Four mitre gears, 39.3 mm over the teeth, link the two sides of a rover, and this housing holds them. The datum is the point where their axes cross.

Two side gears lie on x, with 24 mm hubs ending at 32 mm. They slide into mesh from 4 mm further out, and their shafts come later. Each has a 4 mm cross hole at x = 27, which stands 6 degrees off vertical when correctly timed. Two idlers on an 8 mm pin lie on y, with 18 mm hubs ending at 26.5. A 24 x 6 mm bearing sits at each end of x, from 38.5 to 44.5, and carries up to 360 N.

A plate supports the housing at z = -21.65, with M3 screws at (±40, ±16.5) and 3 mm dowels at (±36, 0). A lid uses the same screw pattern on top, below z = 27. Width is limited to 70 mm. Two are needed a year.

The gears mesh properly only if both bearing seats and the idler pin share one datum, so the case is milled from a solid block of 6061. At two a year a casting pattern wouldn't pay. The foot and its dowel holes come first and locate every later cut.

The block is 89 x 60 mm and 43.65 high. Its room is 53.1 mm wide, so the walls back the idlers with 0.1 mm of total play. Lengthwise it is 73 mm, which leaves 4.5 mm behind each side gear for sliding into mesh.

The floor is stepped to lie 0.25 mm under hubs and teeth. It carries each gear until its shaft or pin is in. Under the teeth 1.75 mm of metal remains.

Each bearing seat is bored from its end, with a 21 mm lip behind it. Two 5.2 mm holes through the foot, 1.8 mm off centre, line up with the side gears' cross holes only when the right teeth mesh.

CAD program (CadQuery, mm):

```python
"""Differential case. Its stepped floor lies just under the gears' hubs and rims, and carries each gear until its shaft is in."""

from math import radians, sqrt, tan
import cadquery as cq

UP = (0, 0, 1)
DOWN = (0, 0, -1)
FORE = (0, -1, 0)
PITCH = {3: 0.5, 4: 0.7, 5: 0.8}
PRESS = 0.02
DOWEL_D, DOWEL_SLIP = 3, 0.02  # ISO 2338 m6
END_PLAY = 0.1
ROCKER_BEARING = (12, 24, 6)  # 6901-2RS, clearance C3: it is pressed on its shaft and slides into the case
CASE_BORE = ROCKER_BEARING[1] + 0.01
MODULE = 1.25
TEETH = 30
SIDE_GEAR_BACK, IDLER_BACK, GEAR_PIN_X, SPIDER_D = 32, 26.5, 27, 8
SIDE_HUB_D, IDLER_HUB_D, MESH_BACK, LEDGE_GAP = 24, 18, 4, 0.25
CASE_L, CASE_W, CASE_TOP, CASE_R, ROOM_R, BEARING_LIP = 89, 60, 22, 18, 14, 21
WELL, BAY_W, WELL_R = (51, 44), 29, 6.5
CASE_SCREWS = [(x * 40, y * 16.5) for x in (1, -1) for y in (1, -1)]
CASE_DOWEL_X = 36
CRADLE_T = 6.35
TRIM = 6  # degrees the side gears' cross holes lean when timed, half of one tooth's 12
FLOOR_Z = -28


def tapped(at, along, thread, size=3):
    return at, along, hole_room(size - PITCH[size], thread + 3 * PITCH[size], tap=size, thread=thread)


def dowel_hole(at, along, depth):
    return at, along, hole_room(DOWEL_D + DOWEL_SLIP, depth, sink=DOWEL_D + 0.6)


def turned(points):
    """Radius and height of each corner of a turned piece."""
    return cq.Workplane("XZ").polyline(points).close().revolve(360, (0, 0, 0), (0, 1, 0))


def hole_room(d, depth, tap=0, thread=0, sink=0):
    mouth = [(tap / 2, -0.6), (tap / 2, thread), (d / 2, thread)] if tap else [(d / 2, -0.6)]
    mouth = [(sink / 2 + 0.6, -0.6), (d / 2, (sink - d) / 2)] if sink else mouth
    return turned([(0, -0.6), *mouth, (d / 2, depth), (0, depth + 0.3 * d)])


def drill(body, holes):
    for at, along, room in holes:
        place = cq.Location(cq.Plane(origin=at, normal=along))
        body = body.cut(cq.Workplane(obj=room.val().moved(place)))
    return body


def rounded_block(size, r, bottom, top):
    return cq.Workplane("XY", origin=(0, 0, bottom)).rect(*size).extrude(top - bottom).edges("|Z").fillet(r)


CASE_DOWELS = [(side * CASE_DOWEL_X, 0) for side in (1, -1)]


def bearing_seat(d, depth, through):
    """A 6901 seat from z = 0 inward, with its lead-in and the lip behind it."""
    r = d / 2
    return turned([(0, 0), (r + 0.4, 0), (r, 0.4), (r, depth), (BEARING_LIP / 2, depth), (BEARING_LIP / 2, through), (0, through)])


CASE_ROOM = (2 * (SIDE_GEAR_BACK + MESH_BACK + 0.5), 2 * IDLER_BACK + END_PLAY)
GEAR_TIP_D = MODULE * (TEETH + sqrt(2))
CASE_POCKETS = [(size, r, -d / 2 - LEDGE_GAP) for size, r, d in ((CASE_ROOM, ROOM_R, IDLER_HUB_D), ((CASE_ROOM[0], BAY_W), WELL_R, SIDE_HUB_D),
                                                                  (WELL, WELL_R, round(GEAR_TIP_D, 1)))]
CASE_FOOT = FLOOR_Z + CRADLE_T
CASE_HOLES = [tapped((*p, z), way, 6.5) for p in CASE_SCREWS for z, way in ((CASE_TOP, DOWN), (CASE_FOOT, UP))]
SPIDER_HOLE = ((0, CASE_W / 2, 0), FORE, hole_room(SPIDER_D - PRESS / 2, CASE_W + 0.5, sink=SPIDER_D + 0.6))
TIMING_Y = round((SIDE_HUB_D / 2 - CASE_FOOT) / 2 * tan(radians(TRIM)), 1)
CASE_FOOT_HOLES = [((side * GEAR_PIN_X, TIMING_Y, CASE_FOOT), UP, hole_room(5.2, 10)) for side in (1, -1)]
CASE_FOOT_HOLES += [dowel_hole((*p, CASE_FOOT), UP, 5) for p in CASE_DOWELS]

case = rounded_block((CASE_L, CASE_W), CASE_R, CASE_FOOT, CASE_TOP)
for size, r, floor in CASE_POCKETS:
    case = case.cut(rounded_block(size, r, floor, CASE_TOP))
room_x, room_y = CASE_ROOM[0] / 2 + 0.5, CASE_ROOM[1] / 2 + 0.5
case = (
    case.faces(">Z")
    .edges(cq.selectors.BoxSelector((-room_x, -room_y, CASE_TOP - 0.5), (room_x, room_y, CASE_TOP + 0.5), boundingbox=True))
    .chamfer(0.8)
)
for side in (1, -1):
    seat = bearing_seat(CASE_BORE, ROCKER_BEARING[2], 10)
    case = case.cut(seat.rotate((0, 0, 0), (0, 1, 0), -side * 90).translate((side * CASE_L / 2, 0, 0)))
case = drill(case, [*CASE_HOLES, *CASE_FOOT_HOLES, SPIDER_HOLE])

result = case
```
